- Side cover for the lift carriage of a robot. It hides the gap between the carriage plate and the column, where the guide blocks run.
- Datum: the plate's front face and lower edge. The plate is 30 mm thick and 405 mm high.
- Its side edge has three M4 threads, 15 mm behind the front, at heights of 55, 215 and 355 mm.
- The column's front edge passes 82 mm behind the datum as the carriage moves; they must not touch.
- Thin frames close the carriage's top and bottom, lying on the plate's ends.
- Two grease nipples stand behind the cover, 38 mm back, at 142 and 290 mm. They must be reached with the cover on, through holes that take a 14 mm snap-in plug.
- One on each side, 400 a year; dusty air.

The skirt only has to cover a gap, so it is a flat strip of 1.5 mm 304, laser-cut.

It is 76 mm wide. It starts 4 mm behind the plate's front and ends 80 mm behind it, 2 mm short of the column. That gap stays open, because the carriage travels past the column all day and a rubbing edge would wear the paint.

Its height is 403 mm, 1 mm short at each end, so it fits between the top and bottom frames without trimming.

Three 4.5 mm holes match the plate's edge. Two 14 mm holes stand over the nipples, so a greasing takes two plugs and no screwdriver. The nipples' heads end 19 mm inside the cover, so the grease gun needs a slim push-on nozzle, 12 mm across at most; the common coupler, about 15 mm across, does not pass. With no bends, the same piece serves left and right.

CAD program (OpenSCAD, mm):

```openscad
// Carriage skirt. Shuts the gap beside the guide blocks; behind each of its two plugged holes stands a block's grease nipple.
// x runs rearward, with the carriage plate's front at -207; y is the height above its lower edge.

$fn = 96;

CLEAR_M4 = 4.5;
ACCESS_T = 1.5;
SEAT_X = -135;
// size 30 profile rail
LIFT_GUIDE_BLOCK_H = 45;
LIFT_GUIDE_PORT = 34;
CARRIAGE_H = 405;
CARRIAGE_T = 30;
BELLOWS_BACK = -128;
BLOCK_SINK = 3;
CARRIAGE_BACK = SEAT_X - LIFT_GUIDE_BLOCK_H + BLOCK_SINK;
CARRIAGE_FACE = CARRIAGE_BACK - CARRIAGE_T;
SKIRT_SCREWS = [55, 215, 355];
SKIRT_HOLES = [for (z = [142, 290]) [SEAT_X - LIFT_GUIDE_PORT, z]];

module holes(places, d) {
    for (p = places)
        translate(p)
            circle(d = d);
}

module skirt() {
    linear_extrude(ACCESS_T)
        difference() {
            translate([CARRIAGE_FACE + 4, 1])
                square([BELLOWS_BACK + 1 - (CARRIAGE_FACE + 4), CARRIAGE_H - 2]);
            holes([for (z = SKIRT_SCREWS) [CARRIAGE_BACK - CARRIAGE_T / 2, z]], CLEAR_M4);
            holes(SKIRT_HOLES, 14);
        }
}

skirt();
```
